The torch hose of a welding robot slides through a ring that rides on the forearm, and this part carries the ring. Measure from the forearm's axis. The forearm offers a painted round seat, 76 mm in diameter and 26 mm long. On its far side lies a strap with M5 threads 45 mm to each side of the axis, 12 mm deep from its flats, which are level with the axis. The ring's flat foot sits 62 mm from the axis, with one M6 thread in its middle, 9 mm deep, pointing at the axis; the hose runs 94 mm from the axis. A snagged hose may pull with 100 N in any direction. The holder must be movable along and round the seat, and the paint must survive. Two hundred a year are needed.

The seat has to stay undrilled, so the holder clamps round it. The saddle is the upper half: a block 22 mm long and 104 mm wide, milled from 6061-T6 plate, tumbled and anodised.

Its underside is a 76 mm half round that stops 1 mm short of the strap, so the screws pull on the forearm. Two M5 screws at 3 kN press each half with 6 kN. At a friction of 0.1 that holds 2 x 6,000 x 0.1 x 0.038 = 46 Nm, and a snag makes 100 x 0.094 = 9.4.

The M5 heads sit deep in 9.5 mm counterbores, 14 mm above the axis. M5 x 25 screws then get 11 mm of thread in the strap.

The ring's M6 screw comes from inside. Its head is sunk to 50 mm from the axis and clears the paint by about 6 mm. From the 40 mm wide crown the sides slope down to the ears. A 22 mm arch runs through below the crown.

CAD program (FreeCAD, mm):

```python
"""Hose saddle."""

import FreeCAD as App
import Part
from FreeCAD import Vector

ELBOW_NOSE_D = 76
CLAMP_GAP = 1
SADDLE_Z = (98, 120)
SADDLE_X = 52
SADDLE_TOP = 62
CLEAR = {3: 3.4, 4: 4.5, 5: 5.5, 6: 6.6, 8: 9, 10: 11, 16: 17}


def mirrored(*values):
    return [s * v for v in values for s in (1, -1)]


def slab(corners, z0, z1):
    points = [Vector(x, y, z0) for x, y in corners]
    face = Part.Face(Part.makePolygon(points + points[:1]))
    return face.extrude(Vector(0, 0, z1 - z0))


def rod(d, z0, z1, x=0, y=0):
    return Part.makeCylinder(d / 2, z1 - z0, Vector(x, y, z0))


def drill(shape, holes):
    """Cuts the holes."""
    for at, way, d, depth, recess in holes:
        shape = shape.cut(Part.makeCylinder(recess[0] / 2, recess[1], at, way))
        shape = shape.cut(Part.makeCylinder(d / 2, depth, at, way))
    return shape


SADDLE_SEAT = 14
SADDLE_ARCH = 22
SADDLE_ARCH_Y = 35


def saddle_screws(y):
    return [Vector(x, y, sum(SADDLE_Z) / 2) for x in mirrored(SADDLE_X - 7)]


def ring_screw(y):
    return Vector(0, y, sum(SADDLE_Z) / 2)


def saddle_holes():
    holes = [
        (p, Vector(0, -1, 0), CLEAR[5], SADDLE_TOP, (9.5, SADDLE_TOP - SADDLE_SEAT))
        for p in saddle_screws(SADDLE_TOP)
    ]
    # the ring screw's hole runs 1 mm out past the top
    holes.append((
        ring_screw(ELBOW_NOSE_D / 2 - 1), Vector(0, 1, 0),
        CLEAR[6], SADDLE_TOP - ELBOW_NOSE_D / 2 + 2, (11, 13),
    ))
    return holes


part = slab([
    (-SADDLE_X, CLAMP_GAP), (SADDLE_X, CLAMP_GAP), (SADDLE_X, 38),
    (20, SADDLE_TOP), (-20, SADDLE_TOP), (-SADDLE_X, 38),
], *SADDLE_Z)
part = part.cut(rod(ELBOW_NOSE_D, *SADDLE_Z))
part = part.cut(rod(SADDLE_ARCH, *SADDLE_Z, y=SADDLE_ARCH_Y))
part = drill(part, saddle_holes())

result = part
Part.show(result)
```
